- Purpose: locks a drone's folding arm open, by hand, in gloves, with no loose pieces. It also has to steady the arm when folded.
- Yearly need: 800.
- Datum: middle of the arm's root, x outward.
- Fixed side: a barrel 50 mm outside, ending at x = 100, slotted open along one side so the arm can swing out. The pivot is at x = 58.
- Moving side: an M45 x 3 male thread from x = 109 to 138. An O-ring at x = 106 stands 45.9 mm across. Beyond x = 138 runs a 40 mm tube.
- Forces: the arm's lift presses about 2 kN up against the slotted barrel's mouth; rotor torque tries to fold the arm with 5 N m.
- Grit, rain and chemicals get everywhere, and nobody will grease it.

Acetal runs dry on an aluminium thread and doesn't seize with grit, so I turn the sleeve from acetal tube and mill its grip.

Its skirt reaches 22 mm over the barrel with a 50.15 mm bore. That closes the slot and stops the mouth spreading. If the skirt took the whole 2 kN, two walls of 2.9 x 22 mm would see about 16 MPa, which acetal bears. The 5 N m of folding torque adds only 160 N at the skirt, 31 mm from the pivot.

A shoulder at x = 100 presses on the barrel's end and takes up play. Eight turns draw the skirt back 24 mm, past the mouth, and the arm is free. Unscrewed further, the sleeve slides along the tube and can't be lost.

Ahead of the thread the bore is plain, 45.2 mm, so the O-ring rubs on a smooth wall and brakes it. Ten flutes, 1.5 mm deep, give gloves a hold. Screwed back on the folded arm, the rim bears on the barrel's flank and steadies it.

The part in FreeCAD (millimetres):

```python
"""Lock sleeve. Screwed home on the open arm, its skirt embraces the root's barrel; on the folded arm, its rim presses on the barrel's flank."""

import math

import FreeCAD as App
import Part
from FreeCAD import Vector

LEAD_IN = 0.5
BARREL_END = 100
LOCK_D = 45
LOCK_TO = 138
SLEEVE_THREAD_FROM = 111
SLEEVE_LAND = 45.2
SLEEVE_D, SLEEVE_SKIRT, SLEEVE_BORE, SLEEVE_EDGE = 56, 22, 50.15, 2
FLUTES, FLUTE_D, FLUTE_DEPTH, FLUTE_L = 10, 10, 1.5, 36
SLEEVE_START = BARREL_END - SLEEVE_SKIRT
SLEEVE_OUTSIDE = [(SLEEVE_START, SLEEVE_D - 2 * LEAD_IN), (SLEEVE_START + LEAD_IN, SLEEVE_D), (LOCK_TO - SLEEVE_EDGE, SLEEVE_D), (LOCK_TO, SLEEVE_D - 2 * SLEEVE_EDGE)]
SLEEVE_INSIDE = [(SLEEVE_START, SLEEVE_BORE + 2 * LEAD_IN), (SLEEVE_START + LEAD_IN, SLEEVE_BORE), (BARREL_END, SLEEVE_BORE), (BARREL_END, SLEEVE_LAND + 1),
                 (BARREL_END + 1.5, SLEEVE_LAND), (SLEEVE_THREAD_FROM, SLEEVE_LAND), (SLEEVE_THREAD_FROM, LOCK_D), (LOCK_TO, LOCK_D)]


def turned(outside, inside):
    """The solid around the X axis between two half sections, each of (along the axis, diameter)."""
    points = [Vector(a, 0, d / 2) for a, d in [*outside, *reversed(inside)]]
    section = Part.Face(Part.makePolygon(points + points[:1]))
    return section.revolve(Vector(0, 0, 0), Vector(1, 0, 0), 360)


sleeve = turned(SLEEVE_OUTSIDE, SLEEVE_INSIDE)

flute_at = SLEEVE_D / 2 + FLUTE_D / 2 - FLUTE_DEPTH
flutes = []
for i in range(FLUTES):
    angle = 2 * math.pi * i / FLUTES
    centre = Vector(LOCK_TO - FLUTE_L, flute_at * math.cos(angle), flute_at * math.sin(angle))
    flutes.append(Part.makeCylinder(FLUTE_D / 2, FLUTE_L, centre, Vector(1, 0, 0)))
sleeve = sleeve.cut(flutes).removeSplitter()

result = sleeve
Part.show(result)
```
